Closes the front bearing of a winding spindle and holds the lip seal that keeps grease in and metal dust out.

Datum: front face of the bearing housing, on the spindle's axis; x points outward.

- The housing's nose is 198 mm across. It has a centring recess of 100 mm diameter, 3 mm deep, round the bearing's 90 mm seat, and six M8 threads evenly spaced on a 130 mm circle.
- The seal, 60 x 80 x 8 mm, runs on a spindle collar of 60 mm diameter that ends at x = 30.
- A front cover lies against the cap at x = 30 and keeps the seal in. The M8 screws pass through both.
- The spindle turns at 200 rpm. Bearing thrust goes into the housing, so none reaches the cap.
- A moving ram passes 132 mm below the axis and needs 25 mm of clearance.
- 30 machines a year, with one cap each.

With no thrust to carry, the cap's real task is to hold the seal true to the spindle. Everything that matters is round, so I turn it from C45.

A spigot of 99.97 mm centres it in the housing's 100 mm recess. The spigot is 2.7 mm long, 0.3 mm less than the recess, so the cap seats on its broad face and not on the spigot's end. Its bore of 91 mm leaves the bearing's seat open.

The cap is 30 mm thick, which brings its front level with the end of the spindle's collar. The seal's 80 mm seat is sunk 8 mm into that front, so the cover closes over it. Behind the seal the bore narrows to 72 mm. That leaves a 4 mm shoulder to press the seal against, and 6 mm of air round the turning collar.

Six 9 mm holes pass the screws. The outside follows the housing at 198 mm, with a 5 mm bevel in front.

The model, in FreeCAD:

```python
"""Nose cap. The housing's front face, x = 0 in the brief, lies at x = 38 here."""

from math import cos, radians, sin

import FreeCAD as App
import Part
from FreeCAD import Vector

CLEARANCE = {3: 3.4, 4: 4.5, 5: 5.5, 6: 6.6, 8: 9, 10: 11, 12: 13.5, 16: 17.5, 20: 22}


def polar(radius, angle, centre=(0, 0)):
    return (centre[0] + radius * cos(radians(angle)), centre[1] + radius * sin(radians(angle)))


def bolt_circle(d, count, start=0, centre=(0, 0)):
    return [polar(d / 2, start + 360 * k / count, centre) for k in range(count)]


NOSE_D = 198
NOSE_CAP_X = (38, 68)
FRONT_BEARING = (50, 90, 21.75)
FRONT_SEAL = (60, 80, 8)
NOSE_REGISTER = 100
REGISTER_L = 3
NOSE_SCREWS = {"d": 8, "seat": 79, "spots": bolt_circle(130, 6, 30), "grip": 41}


def turned(outline):
    """Revolves a closed outline of (diameter, level) about the X axis."""
    points = [Vector(level, d / 2, 0) for d, level in outline]
    half = Part.Face(Part.makePolygon(points + points[:1]))
    return half.revolve(Vector(0, 0, 0), Vector(1, 0, 0), 360)


def clear(s):
    """Clearance holes for a set of screws."""
    return [
        Part.makeCylinder(CLEARANCE[s["d"]] / 2, s["grip"], Vector(s["seat"], y, z), Vector(-1, 0, 0))
        for y, z in s["spots"]
    ]


back, front = NOSE_CAP_X
bore, bevel = 72, 5
lead = 0.5
tip = back - (REGISTER_L - 0.3)
floor = front - FRONT_SEAL[2]

cap = turned([
    (bore, back),
    # The spigot that centres a cap in the housing, round the bearing's cup
    (FRONT_BEARING[1] + 1, back),
    (FRONT_BEARING[1] + 1, tip),
    (NOSE_REGISTER - 1, tip),
    (NOSE_REGISTER - 0.03, tip + 0.5),
    (NOSE_REGISTER - 0.03, back),
    # Flange
    (NOSE_D - 2, back),
    (NOSE_D, back + 1),
    (NOSE_D, front - bevel),
    (NOSE_D - 2 * bevel, front),
    # lip seal, H8
    (FRONT_SEAL[1] + 2 * lead, front),
    (FRONT_SEAL[1], front - lead),
    (FRONT_SEAL[1], floor),
    (bore, floor),
])

result = cap.cut(clear(NOSE_SCREWS))
Part.show(result)
```
